- Seals the top of a fan's exhaust chimney to the deck of a window cleaning robot, so that damp air leaves through the deck and not over the circuit boards.
- Datum: the chimney's centre.
- Chimney mouth: 10 x 14.8 inside, walls 1.7 thick.
- The deck's flat underside lies 3 above the rim. Suction draws the chimney down by up to about 0.5 more.
- Three slots in the deck, 2.5 x 14.6, 3.8 apart, must stay open.
- A battery's flank stands 7.7 from the centre, on the -x side; the other sides are free for 15 or more.
- The cover with the deck comes down from above and may be taken off for repair.
- 30,000 a year.

The gap is not constant: 3 mm at rest, about 3.5 mm with the fan pulling. A thin, firm gasket would lose contact, so this one is soft closed-cell foam, 5 mm thick. It is squeezed by 40% at rest and still by 30% at full suction.

It sticks to the deck by its own adhesive, so it comes away with the cover and leaves the chimney clear.

The hole is 10 x 14.8 mm, the same as the mouth, and leaves the slots open but for 0.05 mm at the outer two. Outside, the ring reaches 5.9 mm from the hole on three sides, which forgives a cover that lands slightly off. Toward the battery it is cut straight, 7.5 mm from the centre. That leaves 2.5 mm of foam, still wider than the 1.7 mm wall that it has to cover.

A steel-rule die cuts it from sheet.

The part in build123d (millimetres):

```python
"""Chimney gasket, uncompressed. The origin is the robot's centre, on which the battery is centred in x; the chimney's centre is at CHIMNEY_AT.
CHIMNEY is the bore at the chimney's foot, which narrows to 10 x 14.8 at the mouth."""

from build123d import *

WIDTH = 212
CHIMNEY_AT = (36.7, -38.2)
CHIMNEY = (10.8, 15.6)
CHIMNEY_GASKET_T = 5
BATTERY = (58, 30, 25)


def oblong(length, width, radius=0, *places):
    with BuildSketch() as sketch:
        with Locations(*places or [(0, 0)]):
            RectangleRounded(length, width, radius) if radius else Rectangle(length, width)
    return sketch.sketch


def chimney(offset):
    return oblong(CHIMNEY[0] + 2 * offset, CHIMNEY[1] + 2 * offset, 1.5 + offset, CHIMNEY_AT)


def chimney_gasket_shape():
    return chimney(5.5) - chimney(-0.4) - oblong(BATTERY[0] + 0.4, WIDTH)  # narrower beside the battery


with BuildPart() as gasket:
    extrude(chimney_gasket_shape(), CHIMNEY_GASKET_T)

result = gasket.part
```
